- Lifts one corner of a toy quadcopter: 0.3 N in a hover near 4,100 rpm, about 0.45 N at 5,000 rpm. Turns anticlockwise seen from above.
- Drive torque: up to 7.9 mN·m.
- Sits on a 3.9 mm sleeve; z = 0 at its top. Two flats, 3.1 mm apart, run down to z = −5.4, with a moulding mark on their lowest 1.4 mm. A 1.1 mm hole, 4.5 mm deep, opens in the top.
- Below: a bearing hood up to z = −9.4 round the sleeve, and a motor cap up to z = −6.5, between 4 and 17 mm from the axis.
- Around: the next rotor's axis at 163 mm, a guard at 77 mm.
- Owners must not mix it up with the clockwise one. Its arm carries a 1.4 mm pip.
- Hits walls and furniture. 200,000 a year.

A large disc needs the least power, and the guard sets the limit. At 136 mm, 27 mm stays between the discs and 9 mm to the guard.

The blades are moulded in polypropylene, which bends when it hits something. The chord falls from 17.5 mm near the root to 10.6 mm at the tip and the thickness from about 1.25 to 0.8 mm. The slope eases from 0.26 to 0.18, since the tip moves faster. The trailing edge hangs lowest, about 1 mm above the level of the motor cap.

A 5.9 mm stem reaches down the sleeve and stops 0.8 mm above the hood. Its flats use only the upper 4 mm of the sleeve's, clear of the moulding mark. They take the torque, so one 1.4 mm screw in a sunk well has only to hold the lift.

Each blade has a 1.4 mm pip near the hub, to match the arm.

The model, in CadQuery:

```python
"""Anticlockwise propeller. z = 0 is the top of the hub, 3.45 above the sleeve's top; constants that end in _Z are heights above the floor."""

import cadquery as cq

HUB_Z = 110.5
WALL, THIN = 0.9, 1  # shells, small mouldings
DRAFT = 1
PLAY = 0.1
POD_FLOOR_Z = 77.5
PIP_D = 1.4
PIP_H = 0.25
SMALL_CLEAR = 1.6
BUSH_PROUD = 0.2
TOWER_Z = (POD_FLOOR_Z + WALL, 96.5)
END_FLOAT = 0.3  # left when the gear is pressed against the shaft's head and the sleeve onto its tip
SLEEVE_Z = TOWER_Z[1] + BUSH_PROUD + END_FLOAT / 2
SLEEVE_D, SLEEVE_L, SLEEVE_FLATS = 3.9, 10.2, 3.1
SLEEVE_BORE_L = 4.8
SLEEVE_GATE_ROOM = 1.4  # the propeller's flats begin so much higher than the sleeve's, clear of the gate mark
PROP_R, PROP_ROOT_R, PROP_TIP_ROUND = 68, 12, (1.5, 3.5)
BLADE = [(0, 0, 0.023, 1.8), (10, 0.26, 0.023, 1.25), (35, 0.24, 0.02, 1), (70, 0.18, 0.014, 0.8)]
LEADING, TRAILING, WAIST = (4.2, 4.2), (13.3, 6.4), 3.6  # edges from the blade's axis at root and tip; half width at the hub
STEM_D, STEM_Z, PROP_WELL_D = 5.9, 98.4, 3.4
PROP_FLOOR = 1  # under the screw's head
PROP_PIP_R = 7  # the anticlockwise propeller has the pip of its arm on each blade


def bore(d, z0, z1):
    return cq.Workplane("XY", origin=(0, 0, z0)).circle(d / 2).extrude(z1 - z0)


def spread(rows, count):
    """More rows, on curves through the given ones that never overshoot."""
    rates = [[(v - u) / (b[0] - a[0]) for u, v in zip(a, b)] for a, b in zip(rows, rows[1:])]
    slopes = [rates[0], *([2 * p * q / (p + q) if p * q > 0 else 0 for p, q in zip(a, b)] for a, b in zip(rates, rates[1:])), rates[-1]]
    first, out = rows[0][0], []
    for i in range(count):
        s = first + (rows[-1][0] - first) * i / (count - 1)
        k = max(j for j in range(len(rates)) if rows[j][0] <= s)
        h = rows[k + 1][0] - rows[k][0]
        t = (s - rows[k][0]) / h
        out.append([(1 + 2 * t) * (1 - t) ** 2 * a + t * (1 - t) ** 2 * h * p + t * t * (3 - 2 * t) * b + t * t * (t - 1) * h * q
                    for a, b, p, q in zip(rows[k], rows[k + 1], slopes[k], slopes[k + 1])])
    return out


def sleeve_body(more, flats_z):
    """The sleeve's outside with its two driving flats, grown by more."""
    flats = (
        cq.Workplane("XY", origin=(0, 0, flats_z))
        .rect(2 * SLEEVE_D, SLEEVE_FLATS + more)
        .extrude(SLEEVE_L - flats_z)
    )
    return bore(SLEEVE_D + more, 0, SLEEVE_L).intersect(flats).union(bore(SLEEVE_D + more, 0, flats_z))


def blade_sheet():
    """The twisted sheet of both blades; the origin is the top of the hub."""
    rows = spread(BLADE, 15)
    rows = [(-x, -slope, *rest) for x, slope, *rest in rows[:0:-1]] + rows
    reach, sections = TRAILING[0] + 2, []
    for x, slope, curve, thick in rows:
        rise, sag = slope * reach, curve * reach ** 2
        top, bottom = (
            cq.Edge.makeBezier([
                cq.Vector(x, -reach, -rise - sag - down),
                cq.Vector(x, 0, sag - down),
                cq.Vector(x, reach, rise - sag - down),
            ])
            for down in (0, thick)
        )
        sections.append(cq.Wire.assembleEdges([
            top,
            bottom,
            cq.Edge.makeLine(top.startPoint(), bottom.startPoint()),
            cq.Edge.makeLine(top.endPoint(), bottom.endPoint()),
        ]))
    return cq.Workplane(obj=cq.Solid.makeLoft(sections))


plan = (
    cq.Workplane("XY")
    .moveTo(0, WAIST)
    .spline([(PROP_ROOT_R, LEADING[0])], tangents=[(1, 0), (1, 0)], includeCurrent=True)
    .lineTo(PROP_R, LEADING[1])
    .lineTo(PROP_R, -TRAILING[1])
    .lineTo(PROP_ROOT_R, -TRAILING[0])
    .spline([(0, -WAIST)], tangents=[(-0.55, 1), (-1, 0)], includeCurrent=True)
    .spline([(-PROP_ROOT_R, -LEADING[0])], tangents=[(-1, 0), (-1, 0)], includeCurrent=True)
    .lineTo(-PROP_R, -LEADING[1])
    .lineTo(-PROP_R, TRAILING[1])
    .lineTo(-PROP_ROOT_R, TRAILING[0])
    .spline([(0, WAIST)], tangents=[(0.55, -1), (1, 0)], includeCurrent=True)
    .close()
    .extrude(20, both=True)
)
# leading corners, then trailing corners
plan = plan.edges("|Z").edges(">X or <X").filter(lambda e: e.Center().x * e.Center().y > 0).fillet(PROP_TIP_ROUND[0])
plan = plan.edges("|Z").edges(">X or <X").filter(lambda e: e.Center().x * e.Center().y < 0).fillet(PROP_TIP_ROUND[1])

seat = SLEEVE_Z + SLEEVE_L - HUB_Z
stem = (
    cq.Workplane("XY", origin=(0, 0, STEM_Z - HUB_Z))
    .circle(STEM_D / 2)
    .extrude(-THIN - 0.2 - (STEM_Z - HUB_Z), taper=-DRAFT)
)
sleeve = sleeve_body(PLAY, SLEEVE_BORE_L + SLEEVE_GATE_ROOM).translate((0, 0, SLEEVE_Z - HUB_Z))

prop = blade_sheet().intersect(plan).union(stem).cut(sleeve)
prop = prop.faces("<Z").edges(cq.selectors.RadiusNthSelector(0)).chamfer(0.3)
prop = prop.cut(bore(PROP_WELL_D, seat + PROP_FLOOR, 2)).cut(bore(SMALL_CLEAR, seat - 1, 0))

pips = (
    cq.Workplane("XY", origin=(0, 0, -0.6))
    .pushPoints([(PROP_PIP_R, 0), (-PROP_PIP_R, 0)])
    .circle(PIP_D / 2)
    .extrude(PIP_H + 0.1 + 0.6)
)

result = prop.union(pips)
```
